A thumb slider pushes this bar 3.8 mm toward the pivot of pruning shears to lock the blade shut; drawn back, the bar must clear the blade's heel (13.3 mm radius) yet stop a horn on it when the jaws fly open. With x along the travel from the pivot and y square to it, locked: the blade's notch runs from x = 9.2 to its mouth at 12.3, with its floor at y = 0 and a top flank that starts at y = 4 at the mouth and rises inward at 12°; a fixed 4 mm stud stands at (24, 3); a roof lies at y = 12.3 as far as x = 43; the slot is 2.9 mm wide; and the slider's post, 3.8 mm wide, ends at y = 10.8 between x = 21.3 and 25.1. The horn, at the same 12°, reaches out to x = 15.7 and strikes with 1,100 N, 10,000 times, the locked blade pulls down with 530 N, water and sap get in, and 400,000 are made a year.

Blows and wet together call for hardened 420 stainless. The bar is a flat profile, so it is blanked from 2.5 mm strip and tumbled, with 0.4 mm of side play in its slot.

It works as a lever: the blade pushes the nose down, the lower edge rests on the stud at y = 5, and the tail, 38.5 mm from the pivot, bears up under the roof.

- **Nose:** it enters the notch by 2.3 mm, and its top has the same 12° undercut, so load draws it in. Drawn back it starts at x = 13.8, clear of the heel, and overlaps the horn by 1.9 mm.
- **Post notch:** 4 mm wide, for 0.1 mm of play each side. It leaves 5.6 mm of depth, the weakest place when locked: about 520 MPa. Under the blow the neck behind the nose, about 4.2 mm wide, bears more: some 850 MPa.
- **Inside corners:** 2 mm radius behind the nose and 1 mm in the notch, because the blows would start cracks there.

The model, in OpenSCAD:

```openscad
// Lock bar.

$fn = 96;

SLIDER_X = 27;
PLAY = 0.2;
STUD_X = 24;
STUD_Y = 3;
STUD_D = 4;
BAR_T = 2.5;
BAR_LOW = STUD_Y + STUD_D / 2;
BAR_HIGH = 12.3;  // the tail bears up under the channel's roof
BAR_END = 38.5;
NOSE_X = 10;
NOSE_LOW = 1;
NOSE_Y = 4;
NOSE_UNDERCUT = 12;
HEEL_X = 12.3;
NOSE_R = 2;
NOTCH_R = 1;
POST_FROM = -5.7;
POST_TO = -1.9;
POST_END = 10.8;

// A point on the undercut top of the bar's nose.
function flank(x) = [x, NOSE_Y + (HEEL_X - x) * tan(NOSE_UNDERCUT)];

NOTCH_FROM = SLIDER_X + POST_FROM - 0.1;
NOTCH_TO = SLIDER_X + POST_TO + 0.1;
NOTCH_Y = POST_END - PLAY;
BAR = [
    [NOSE_X, NOSE_LOW, 0.6], [16.8, NOSE_LOW, 1.5], [18.4, BAR_LOW, 1.2],
    [STUD_X + 1, BAR_LOW, 2], [BAR_END, BAR_LOW + 0.6, 0.6], [BAR_END, BAR_HIGH, 0.6],
    [NOTCH_TO, BAR_HIGH, 0.5], [NOTCH_TO, NOTCH_Y, NOTCH_R],
    [NOTCH_FROM, NOTCH_Y, NOTCH_R], [NOTCH_FROM, BAR_HIGH, 0.5],
    [16, BAR_HIGH - 0.4, 1], concat(flank(13.5), NOSE_R), concat(flank(NOSE_X), 0.5),
];

function unit(v) = v / norm(v);

// The arc that rounds a corner, as points from one side to the next.
function corner_arc(previous, point, next, r) =
    let (
        before = unit(point - previous),
        after = unit(next - point),
        turn = atan2(before.x * after.y - before.y * after.x, before * after),
        middle = point + unit(after - before) * r / cos(turn / 2),
        from = atan2(before.y, before.x) - sign(turn) * 90,
        steps = max(2, ceil(abs(turn) / 360 * $fn))
    )
    [for (i = [0:steps])
        let (a = from + turn * i / steps)
        middle + r * [cos(a), sin(a)]];

// A closed profile with each corner [x, y, radius] rounded.
module outline(corners) {
    n = len(corners);
    points = [for (c = corners) [c.x, c.y]];
    polygon([
        for (i = [0:n - 1])
            each corner_arc(points[(i + n - 1) % n], points[i], points[(i + 1) % n], corners[i][2])
    ]);
}

module bar() {
    linear_extrude(BAR_T) outline(BAR);
}

bar();
```
